- Closes the box in which a soldering robot cleans its two tips, one at a time, so that blown solder stays inside.
- Datum: the middle of the box at its rim. The box is open on top and measures 84 (left to right) x 44 mm outside.
- Either tip comes straight down at the middle, to 12.5 mm below the rim. It is a cone, under 8 mm wide at the rim.
- An air jet aims at the tip's point from the left, 46.5° from vertical. The second iron's jet comes from 20° further forward.
- A wire guide 2 mm thick ends 9.5 mm left of the point and 14 mm above it.
- A table passes 8 mm above the rim, and its side wall passes 50 mm left of the middle.
- The operator empties the box daily, without tools. Hot solder and flux. 200 a year.

Because the box is emptied every day, the lid simply rests on it. A 9 mm skirt on all four sides holds it in place, with 1.3 mm of play all round so that crusted flux doesn't jam it. At 89 mm long it stays at least 4.2 mm off the passing side wall, even pushed to the end of its play, and its 1.2 mm top leaves 6.8 mm under the table.

The mouth is 44 x 26 mm with 8 mm corners, and it sits 8 mm left of the middle. The jet needs that: at the lid's top it is still about 14 mm left of the tip. The mouth reaches 30 mm to the left but only 14 mm to the right, where the lid catches what the air throws off. The width also takes the second jet, about 5 mm further forward.

I use 304 stainless because solder hardly sticks to it and flux doesn't rust it. Laser cutting and four bends suit 200 a year.

The model, in build123d:

```python
"""Dross lid. z = 0 is the underside of the box, 35 mm below its rim."""

import math
from build123d import *

UP, DOWN, LEFT, RIGHT, FRONT, REAR = (Vector(v) for v in [(0, 0, 1), (0, 0, -1), (-1, 0, 0), (1, 0, 0), (0, -1, 0), (0, 1, 0)])
CUT = Mode.SUBTRACT
THIN = 1.2
DROSS_W = 84
DROSS_L = 44
DROSS_H = 35
DROSS_SKIRT = 9
DROSS_MOUTH = (-8, 44, 26)
FOLDS = []


def wide(size, middle=0):
    return middle - size / 2, middle + size / 2


def outline(points, radii=()):
    face = Face(Wire.make_polygon([Vector(p) for p in points]))
    for point, r in zip(points, radii):
        if r:
            face = face.fillet_2d(r, [face.vertices().sort_by_distance(point)[0]])
    return face


def rectangle(u, v, r=0):
    return [(u[0], v[0], r), (u[1], v[0], r), (u[1], v[1], r), (u[0], v[1], r)]


def folded(t, inward, root, *walls, r=None):
    """Sheet metal. root and each wall's corners lie on the outside; a wall is (corners, number of the wall that it is bent from[, inside radius]).
    Walls that meet without a bend stand apart by a seam."""
    faces, parents = [[Vector(p) for p in w] for w in [root, *(w[0] for w in walls)]], [None, *(w[1] for w in walls)]
    radii = [None, *(w[2] if len(w) > 2 else r or t for w in walls)]
    edges = lambda f: list(zip(f, f[1:] + f[:1]))
    normal = lambda f: sum((a.cross(b) for a, b in edges(f)), Vector()).normalized()

    def shared(f, g):
        for i, (a, b) in enumerate(edges(f)):
            u = (b - a).normalized()
            for j, (c, d) in enumerate(edges(g)):
                s = sorted([(c - a).dot(u), (d - a).dot(u)])
                if (c - a).cross(u).length + (d - a).cross(u).length < 1e-4 and min(s[1], (b - a).length) - max(s[0], 0) > t:
                    return i, j, u.dot(d - c) > 0

    for face, parent in zip(faces, parents):
        if normal(face).dot(inward) > 0 if parent is None else shared(faces[parent], face)[2]:
            face.reverse()
    normals = [normal(f) for f in faces]
    inwards = [[n.cross(b - a).normalized() for a, b in edges(f)] for f, n in zip(faces, normals)]
    setbacks, bends = [[0] * len(f) for f in faces], []
    for k, face in enumerate(faces):
        for p in range(k):
            if found := shared(faces[p], face):
                i, j, _ = found
                angle, convex = normals[p].get_angle(normals[k]), inwards[k][j].dot(normals[p]) < 0
                slant = math.tan(math.radians(angle / 2))
                setbacks[p][i] = setbacks[k][j] = (radii[k] + t * convex) * slant if p == parents[k] else t * slant + 0.2
                if p == parents[k]:
                    bends.append((p, i, k, j, angle, convex))
    flats = []
    for face, ways, back in zip(faces, inwards, setbacks):
        cosines = [ways[i - 1].dot(ways[i]) for i in range(len(face))]
        flats.append([face[i] + (ways[i - 1] * (back[i - 1] - c * back[i]) + ways[i] * (back[i] - c * back[i - 1])) / (1 - c * c) for i, c in enumerate(cosines)])
    solids = [Solid.extrude(outline(f), n * -t) for f, n in zip(flats, normals)]
    FOLDS.append(dict(t=t, corners=flats[0], normal=normals[0]))
    for p, i, k, j, angle, convex in bends:
        (a, b), (d, c), n, out = edges(flats[p])[i], edges(flats[k])[j], normals[p], -inwards[p][i]
        u, bent = (b - a).normalized(), lambda side: any((q, e) == (p, side % len(faces[p])) for q, e, *_ in bends)
        relief = lambda step, side: max(step, t / 2 * (bent(side) or 0.001 < abs(step) < 0.2))  # where two bends meet, or two edges nearly line up
        a, b = a + u * relief((c - a).dot(u), i - 1), b - u * relief((b - d).dot(u), i + 1)
        axis = Axis(a - n * (radii[k] + t), n.cross(out)) if convex else Axis(a + n * radii[k], out.cross(n))
        solids.append(Solid.revolve(outline([a, b, b - n * t, a - n * t]), angle, axis))
        FOLDS.append(dict(corners=flats[k], normal=normals[k], parent=p, edge=(a, b), out=out, axis=axis, angle=angle, convex=convex, r=radii[k]))
    add(solids[0].fuse(*solids[1:], tol=1e-5))


def wall(a, b, way):
    """The corners of a flange on the edge from a to b."""
    return [Vector(a), Vector(b), Vector(b) + way, Vector(a) + way]


def window(place, size, r=1, deep=3):
    """A cut-out through the sheet under a place."""
    extrude(place * outline([(*c[:2], 1) for c in rectangle(wide(size[0]), wide(size[1]))], [r] * 4), amount=deep + 1, dir=-Plane(place).z_dir, mode=CUT)


over, top = 2 * THIN + 2.6, DROSS_H + THIN
corners = [(x, y, top) for x, y, _ in rectangle(wide(DROSS_W + over), wide(DROSS_L + over))]
with BuildPart() as lid:
    folded(THIN, DOWN, corners, *[(wall(corners[k - 1], corners[k], DOWN * DROSS_SKIRT), 0) for k in range(4)])
    window(Pos(DROSS_MOUTH[0], 0, top), DROSS_MOUTH[1:], 8)

result = lid.part
```
